Background: a robot's trimming spindle sits on an arm that is held at a distance from the tool plate. This part is the link between plate and arm.

- Plate and arm have parallel faces 62 mm apart.
- At each end, four M5 screws come in on a 22 mm circle, at 0°, 90°, 180° and 270°.
- At each end, two 5 mm dowels lie on a 32 mm circle: at 45° and 225° at the plate, at 135° and 315° at the arm.
- Peak torque about the long axis is 56 N m. The spindle must not shift under it or after a change.
- One side needs an M6 thread at mid-length, for fittings that users add.
- The arm is 50 mm wide; stay within that width.
- Chips and handling. 1,500 a year.

Square bar suits this pattern better than round. The dowels lie on the diagonals, 16 mm from the axis. In a 36 mm square they keep 4 mm of metal to each side, while a 36 mm round bar would be cut open by them.

So the post is a 62 mm length of 36 mm square 6061-T6, sawn, then drilled, tapped and reamed from both ends. Twisting it with 56 N m gives only 6 MPa, so the solid section serves stiffness.

The screws sit close to the axis. At 6 kN each their friction holds 4 × 6 kN × 0.15 × 0.011 m = 40 N m, less than the peak. The dowels take the rest; even the full 56 N m would load each with 1.75 kN, or 90 MPa in shear.

The M6 thread starts in a flat spot face, 22 mm wide. The post is painted.

The model, in CadQuery:

```python
"""Tool post."""

import math
import cadquery as cq

DRILL_POINT = 140  # drills of the mill
PITCH = {5: 0.8, 6: 1}  # ISO 261 coarse
SPARE = (6, 8)
PLATE_DOWEL = (5, 12)
POST, POST_L, POST_PCD = 36, 62, 22
DOWEL_PCD = 32
BOLT, BOLT_REACH = 5, 10  # the cap screws' length beyond their grip


def revolved(profile):
    """A solid of revolution from (diameter, height) corners."""
    return cq.Workplane("XZ").polyline([(d / 2, z) for d, z in profile]).close().revolve(360, (0, 0), (0, 1)).val()


def drilled(d, depth, drill, drill_depth):
    """A tapped or reamed hole, down from the origin, with the drill that goes ahead of it."""
    tip = drill / 2 / math.tan(math.radians(DRILL_POINT / 2))
    return revolved([(0, 0), (d, 0), (d, -depth), (drill, -depth), (drill, -drill_depth), (0, -drill_depth - tip)])


def tapped(m, reach):
    depth = reach + 2 * PITCH[m]
    return drilled(m, depth, m - PITCH[m], depth + 2 * PITCH[m])


def reamed(d, depth):
    return drilled(d, depth, d - 0.2, depth + 1)


bolt_hole = tapped(BOLT, BOLT_REACH)
dowel_hole = reamed(PLATE_DOWEL[0], PLATE_DOWEL[1] / 2)
spare_thread = tapped(*SPARE)

post = cq.Workplane("XY").rect(POST, POST).extrude(POST_L)

# both ends, each seen from outside
for end in (
    cq.Plane(origin=(0, 0, 0), xDir=(1, 0, 0), normal=(0, 0, -1)),
    cq.Plane(origin=(0, 0, POST_L), xDir=(1, 0, 0), normal=(0, 0, 1)),
):
    bolts = cq.Workplane(end).polarArray(POST_PCD / 2, 0, 360, 4)
    dowels = cq.Workplane(end).polarArray(DOWEL_PCD / 2, -45, 360, 2)
    post = post.cut(bolts.eachpoint(lambda loc: bolt_hole.moved(loc), True))
    post = post.cut(dowels.eachpoint(lambda loc: dowel_hole.moved(loc), True))

# spare thread in a spot face on the side
spare = cq.Workplane("XZ", origin=(0, 1 - POST / 2, POST_L / 2))
post = post.cut(spare.circle(22 / 2).extrude(1))
post = post.cut(cq.Workplane(obj=spare_thread.moved(spare.plane.location)))

result = post
```
